The flat end wall of an arched robot body meets the outer skin at a right angle. This part joins them from inside, along one side from near the foot to the crown.

- Datum: the end wall's inner face for distances inward; the ground for heights.
- The skin's inner face stands 598 mm from the centre plane up to height 1,380, then follows a 598 mm radius.
- Skin and end wall are 2 mm thick. The skin's 4.1 mm rivet holes are 29 mm inward, at heights 804 and 1,120 and at 5.5, 34, 54 and 84° round the arch.
- A frame clamp fills the corner below height 765, from 46 mm inward. An arched rib starts 81 mm inward.
- Load: wind and handling, and the weight of the end wall with its hood, stop buttons and antenna, about 8 kg, which hangs on the skin by this part and its twin on the other side.
- 200 a year, for outdoor use.

A folded flange can't follow the arch without being cut into tabs, so a separate curved strip does the job. It is laser-cut from 2 mm 5052, rolled, and welded on edge to the end wall.

The strip is 58 mm wide. That puts the rivet line at its middle, 29 mm from either edge, and leaves 23 mm to the rib. Two millimetres matches the end wall for welding and makes a 4 mm grip with the skin. The end wall's 8 kg is shared by two strips with twelve rivets, some 7 N each, which is little for a 4 mm rivet.

It begins at height 770, 5 mm above the clamp, runs straight to 1,380 and then bends through a quarter circle to the crown. Stopping at the crown means one shape serves both sides and both ends, 200 a year.

The six 4.1 mm holes are drilled through the skin after welding, so the rim can't be out of line with it. Coating comes after welding too.

The part in CadQuery (millimetres):

```python
"""End rim outer. x = 0 is the strip's middle, 29 mm inward from the end wall's inner face; z is the height above the ground."""

import math

import cadquery as cq

SHELL_R = 600
SPRING = 1380
SKIN_T = 2
SKIN_IN = SHELL_R - SKIN_T
RIM_ROWS = [(804, 0), (1120, 0), (SPRING, 5.5), (SPRING, 34), (SPRING, 54), (SPRING, 84)]
END_RIM_W, END_RIM_Z = 58, 770
RIVET_HOLE = 4.1


def on_arch(x, station, radius):
    """A place on the near half of the arch, its z pointing outward."""
    return (
        cq.Location((x, 0, station[0]))
        * cq.Location((0, 0, 0), (1, 0, 0), 90 - station[1])
        * cq.Location((0, 0, radius))
    )


def drill(body, places, d, depth):
    """Holes that go down from each place."""
    for place in places:
        body = body.cut(cq.Workplane(cq.Plane(place)).circle(d / 2).extrude(-depth))
    return body


def half_arch(outer, inner, foot, length):
    """A band round the near side of the arch, from the height foot up to the seam at the crown, centred on x = 0."""
    seam = math.pi / 2 - math.atan2(1, 2 * outer)

    def at(r, angle):
        return (-r * math.cos(angle), SPRING + r * math.sin(angle))

    return (
        cq.Workplane("YZ")
        .moveTo(-outer, foot)
        .lineTo(-outer, SPRING)
        .threePointArc(at(outer, seam / 2), at(outer, seam))
        .lineTo(*at(inner, seam))
        .threePointArc(at(inner, seam / 2), (-inner, SPRING))
        .lineTo(-inner, foot)
        .close()
        .extrude(length / 2, both=True)
    )


rim = half_arch(SKIN_IN, SKIN_IN - SKIN_T, END_RIM_Z, END_RIM_W)
rim = drill(rim, [on_arch(0, row, SKIN_IN + 1) for row in RIM_ROWS], RIVET_HOLE, SKIN_T + 2)

result = rim
```
